A presence radar looks out through each of the four faces of a hospital robot, and something must hold it there. The volume is 40 a year.

The base is a 12.7 mm plate; its top is z = 0. The cover's inner face is x = 0, with x pointing outward. Two M4 through threads are in the plate at x = −28.5, y = ±12. The window in the cover is 27 mm across, centred at y = 0, z = 123.3, through 3 mm of sheet. A 1 mm ABS lattice on the cover's outer face closes it, and lets the radar through.

The radar weighs 30 g and has an M22 body that reaches 42 mm back from its 30 mm collar. In front of the collar's seat it is 15 mm long, with a 24 mm head. The head must enter the window, stay just short of the cover's outer face and look out level. The robot shakes as it crosses sills. Inside the covers it is dry.

One bend does the job: a foot on the plate and an upright with a hole for the radar. It is laser-cut from 1.9 mm DC01 and folded, with no tooling of its own.

The upright's front face stands 13.5 mm behind the cover. The 15 mm head then reaches 1.5 mm into the window and stays about 1.5 mm short of the outer face, with 1.5 mm of room all round. The hole is 22.3 mm, the usual size for an M22 body. A width of 38 mm leaves 7.8 mm of metal beside it and gives the 30 mm collar a full seat.

The upright has 38 × 1.9³ / 12 = 21.7 mm⁴, so its stiffness at the radar is 3 × 210,000 × 21.7 / 123³ = 7.3 N/mm. A 5 g jolt acts on the 30 g radar and on the upright's own 75 g, which counts as 32 g at the radar's height. It moves the radar 0.062 × 5 × 9.81 / 7.3 = 0.42 mm in or out.

The fold matters more: its usual half degree of error moves the head 123 × tan 0.5° = 1.1 mm. An upright 12.5 mm behind the cover would leave only 0.5 mm in front of the head. That is enough for the jolt, but the fold could take the head some 0.5 mm past the cover's outer face and press it on the lattice. So the foot's holes are 15 mm behind the upright's front face, not 16. With the bracket pushed back on its screws as they are tightened, the head then has 1.8 mm in front of it, against 1.5 mm for fold and jolt together. If the fold errs the other way, the head at rest still enters the window, by 1.5 − 0.25 − 1.1 = 0.15 mm. The foot is 24 mm long and has two 4.5 mm holes, which leave a little adjustment. Black powder coat protects the steel.

The part in CadQuery (millimetres):

```python
"""Radar bracket. Here x = 0 is the upright's front face, 13.5 behind the cover's inner face; z = 0 is the plate's top."""

import cadquery as cq

SHEET = 1.9
THICK = 12.7
CLEARANCE = {2: 2.4, 2.5: 2.9, 3: 3.4, 4: 4.5, 5: 5.5, 6: 6.6, 8: 9}
CHASSIS_Z = 244
CHASSIS_TOP = CHASSIS_Z + THICK
STRAP_R = 2
RADAR_Z = 380
RADAR_BRACKET_W, RADAR_FOOT = 38, (15, 12)  # the foot's holes: so far behind the upright's front face, which leaves the head room for the fold's error, and so far aside
D22 = 22.3

RADAR_H = RADAR_Z - CHASSIS_TOP


def make_radar_bracket():
    back, top = -RADAR_FOOT[0] - 9, RADAR_H + RADAR_BRACKET_W / 2
    bend = STRAP_R + SHEET
    strip = (
        cq.Workplane("XZ")
        .moveTo(back, 0)
        .lineTo(-bend, 0)
        .tangentArcPoint((0, bend), relative=False)
        .lineTo(0, top)
        .lineTo(-SHEET, top)
        .lineTo(-SHEET, bend)
        .tangentArcPoint((-bend, SHEET), relative=False)
        .lineTo(back, SHEET)
        .close()
        .extrude(RADAR_BRACKET_W / 2, both=True)
    )
    foot_holes = (
        cq.Workplane("XY")
        .pushPoints([(-RADAR_FOOT[0], y) for y in (-RADAR_FOOT[1], RADAR_FOOT[1])])
        .circle(CLEARANCE[4] / 2)
        .extrude(SHEET)
    )
    radar_hole = cq.Workplane("YZ").center(0, RADAR_H).circle(D22 / 2).extrude(-SHEET)
    return strip.cut(foot_holes).cut(radar_hole)


result = make_radar_bracket()
```
